A lithium pack that keeps a robot's axis counts must stay put while the robot is trucked between sites. The pack weighs 58 g, is 45 mm wide, 54 long and 15 high, and sits 3 deep in a milled nest, so 12 stands above the floor around it. Two M4 threads lie in that floor, 33 either side of the pack's centre across its width. The pocket's walls are 43.5 from the centre and its lid is 38 above the floor. A foam pad 30 × 16 × 3 goes on top of the pack and should be squeezed by 1. We need 1,200 a year.

At a 10 g jolt the pack pushes with only 0.058 × 98 = 6 N, so thin sheet is enough. I use a strip of 1 mm S235, 16 wide to match the pad, laser-cut and bent four times into a hat, then zinc-plated.

The height sets the grip. The pack stands 12 proud and the squeezed pad adds 2, so the underside of the bridge is at 14. The legs stand 0.5 clear of the pack on each side, which lets the strap drop on without scraping the sleeve. The feet reach 39 from the centre, inside the pocket's 43.5, with 4.5 holes at 33 for the M4 screws. All bends have a 1 mm inside radius, so one tool makes them.

The part in FreeCAD (millimetres):

```python
"""Battery strap."""

import math
import FreeCAD as App
import Part
from FreeCAD import Vector


def polar(radius, angle, centre=(0, 0)):
    return centre[0] + radius * math.cos(math.radians(angle)), centre[1] + radius * math.sin(math.radians(angle))


def ring(pcd, count, start=0, centre=(0, 0), step=None):
    return [polar(pcd / 2, start + k * (step or 360 / count), centre) for k in range(count)]


CLEAR = {3: 3.4, 4: 4.5, 5: 5.5, 6: 6.6, 8: 9, 10: 11, 16: 18}
BATTERY = (45, 54, 15)
BATTERY_NEST = 3
BATTERY_PAD, PAD_SQUEEZE = (30, 16, 3), 1  # foam under the strap
STRAP_H = BATTERY[2] - BATTERY_NEST + BATTERY_PAD[2] - PAD_SQUEEZE
STRAP_T, STRAP_W, STRAP_L, STRAP_PITCH = 1, 16, 78, 66


def holes(body, spots, d, start, end):
    return body.cut([Part.makeCylinder(d / 2, end - start, Vector(u, v, start)) for u, v in spots])


def rounded(corners):
    """Closed wire through square corners (x, z, radius) in the XZ plane."""
    points = [Vector(x, 0, z) for x, z, r in corners]
    bends = []
    for k, p in enumerate(points):
        r = corners[k][2]
        a = (points[k - 1] - p).normalize()
        b = (points[(k + 1) % len(points)] - p).normalize()
        bends.append((p + a * r, p + (a + b) * (r * (1 - math.sqrt(0.5))), p + b * r))
    edges = []
    for k, (first, middle, last) in enumerate(bends):
        edges.append(Part.LineSegment(bends[k - 1][2], first).toShape())
        if corners[k][2]:
            edges.append(Part.Arc(first, middle, last).toShape())
    return Part.Wire(edges)


side, top = BATTERY[0] / 2 + STRAP_T, STRAP_H + STRAP_T / 2
inner, outer = side - STRAP_T / 2, side + STRAP_T / 2
r_in, r_out = STRAP_T, 2 * STRAP_T  # bend radii on the two faces of the strip

profile = rounded([
    (-STRAP_L / 2, 0, 0),
    (-inner, 0, r_out),
    (-inner, top - STRAP_T / 2, r_in),
    (inner, top - STRAP_T / 2, r_in),
    (inner, 0, r_out),
    (STRAP_L / 2, 0, 0),
    (STRAP_L / 2, STRAP_T, 0),
    (outer, STRAP_T, r_in),
    (outer, top + STRAP_T / 2, r_out),
    (-outer, top + STRAP_T / 2, r_out),
    (-outer, STRAP_T, r_in),
    (-STRAP_L / 2, STRAP_T, 0),
])
profile.translate(Vector(0, -STRAP_W / 2, 0))
strap = Part.Face(profile).extrude(Vector(0, STRAP_W, 0))
strap = holes(strap, ring(STRAP_PITCH, 2), CLEAR[4], 0, STRAP_T)

result = strap
Part.show(result)
```
